Design the wheel that drives a servo's last pinion. It is the most heavily loaded wheel but one in the train. Heights are from its underside.

- The last pinion enters from below, up to a shoulder at 0. From 0 to 1.9 mm it has a ground land, 8.03 mm across. From 1.9 to 3.5 mm its 12 teeth (module 0.6, profile shift +0.4) continue, turned down to 7.35 mm.
- The pinion's top end, at 3.5 mm, must take the thrust, not the wheel.
- Torque between them: 1.9 N m at stall, reversing.
- Driving gear: 12 teeth, module 0.5, 20°, profile shift +0.4, axis 13.65 mm away, ratio 3.6:1. Backlash 0.05 mm, shared.
- On the opposite side, the output shaft's hub, 9.2 mm across, stands 15.9 mm away and must not be touched.
- Greased, at about 230 rpm.
- 20,000 a year.

Forty-three teeth give 3.58:1. Standard gears would sit 13.75 mm apart, so the shifts must add up to -0.2; with +0.4 on the driving gear, this one takes -0.6. That also keeps it small: 21.9 mm over the teeth leaves 0.35 mm to the output hub.

The tooth force is 1.9 / 0.01075 = 177 N. Over a 3.4 mm width, with a form factor of 0.3, bending is about 350 MPa. I case harden 16MnCr5 for strength and wear.

Hardening moves a broached hole slightly, so I don't rely on the hole to centre the wheel. The lower 2 mm is a plain 8 mm bore, ground after hardening, that presses on the pinion's land by 0.03 mm. Above it the hole keeps the form of the pinion's teeth, with clearance, and 1.4 mm of engaged keys carries the torque at about 80 MPa. At 3.4 mm thick, the wheel ends 0.1 mm below the pinion's top.

CAD program (FreeCAD, mm):

```python
"""Third wheel."""

import math
import FreeCAD as App
import Part
from FreeCAD import Vector

LEAD_IN = 0.3
STAGE_3 = dict(module=0.5, pinion=12, wheel=43, pinion_shift=0.4, wheel_shift=-0.6)
STAGE_4 = dict(module=0.6, pinion=12, wheel=41, pinion_shift=0.4, wheel_shift=-0.4)
PRESSURE_ANGLE = 20
BACKLASH = 0.05  # in each mesh, half off each gear
STEEL_PRESS = 0.03
WHEEL_3_T, SPIGOT_3_D, LAND_D, LAND_L = 3.4, 7.6, 8, 2


def polar(radius, degrees):
    return Vector(radius * math.cos(math.radians(degrees)), radius * math.sin(math.radians(degrees)), 0)


def seat(body, d, depth, lead=LEAD_IN):
    """A straight bore up from z = 0 with a lead-in at its mouth."""
    body = body.cut(Part.makeCylinder(d / 2, depth))
    return body.cut(Part.makeCone(d / 2 + lead, d / 2, lead))


def tip_d(stage, which):
    return stage["module"] * (stage[which] + 2 + 2 * stage[which + "_shift"])


def root_d(stage, which):
    return stage["module"] * (stage[which] - 2.5 + 2 * stage[which + "_shift"])


def half_tooth(stage, which, radius):
    """Half the angle that an involute tooth spans at that radius."""
    module, teeth, angle = stage["module"], stage[which], math.radians(PRESSURE_ANGLE)
    thickness = module * (math.pi / 2 + 2 * stage[which + "_shift"] * math.tan(angle)) - BACKLASH / 2
    roll = math.acos(min(module * teeth / 2 * math.cos(angle) / radius, 1))
    return math.degrees(thickness / (module * teeth) + math.tan(angle) - angle - math.tan(roll) + roll)


def spline(points):
    curve = Part.BSplineCurve()
    curve.interpolate(points)
    return curve.toShape()


def ring_of(tooth, teeth):
    """The face inside one tooth's edges, repeated all round."""
    edges = []
    for k in range(teeth):
        for edge in tooth:
            turned = edge.copy()
            turned.rotate(Vector(0, 0, 0), Vector(0, 0, 1), k * 360 / teeth)
            edges.append(turned)
    return Part.Face(Part.Wire(edges))


def gear_outline(stage, which):
    """An involute spur gear with a tooth on +x."""
    root, tip, pitch = root_d(stage, which) / 2, tip_d(stage, which) / 2, 360 / stage[which]
    flank = [(r, half_tooth(stage, which, r)) for r in (root + (tip - root) * k / 6 for k in range(7))]
    rising, falling = [polar(r, -a) for r, a in flank], [polar(r, a) for r, a in reversed(flank)]
    tooth = [
        spline(rising),
        Part.Arc(rising[-1], Vector(tip, 0, 0), falling[0]).toShape(),
        spline(falling),
        Part.Arc(falling[-1], polar(root, pitch / 2), polar(root, pitch - flank[0][1])).toShape(),
    ]
    return ring_of(tooth, stage[which])


def toothed(teeth, inner_r, inner_half, outer_r, outer_half):
    """Straight-flanked teeth between two circles, one on +x; the halves are angles."""
    a, b = polar(inner_r, -inner_half), polar(outer_r, -outer_half)
    c, d = polar(outer_r, outer_half), polar(inner_r, inner_half)
    tooth = [
        Part.LineSegment(a, b).toShape(),
        Part.Arc(b, Vector(outer_r, 0, 0), c).toShape(),
        Part.LineSegment(c, d).toShape(),
        Part.Arc(d, polar(inner_r, 180 / teeth), polar(inner_r, 360 / teeth - inner_half)).toShape(),
    ]
    return ring_of(tooth, teeth)


def keyed_hole(stage, spigot_d):
    """A wheel's hole for its pinion's turned-down teeth."""
    inner, outer = root_d(stage, "pinion") / 2 + 0.3 * stage["module"], (spigot_d - STEEL_PRESS) / 2
    return stage["pinion"], inner, half_tooth(stage, "pinion", inner) + 0.8, outer, half_tooth(stage, "pinion", outer) + 0.8


def make_third_wheel():
    # Hardened: it presses on the pinion by a ground land, and its keys carry the torque.
    wheel = gear_outline(STAGE_3, "wheel").extrude(Vector(0, 0, WHEEL_3_T))
    wheel = seat(wheel, LAND_D, LAND_L)
    return wheel.cut(toothed(*keyed_hole(STAGE_4, SPIGOT_3_D)).extrude(Vector(0, 0, WHEEL_3_T)))


result = make_third_wheel()
Part.show(result)
```
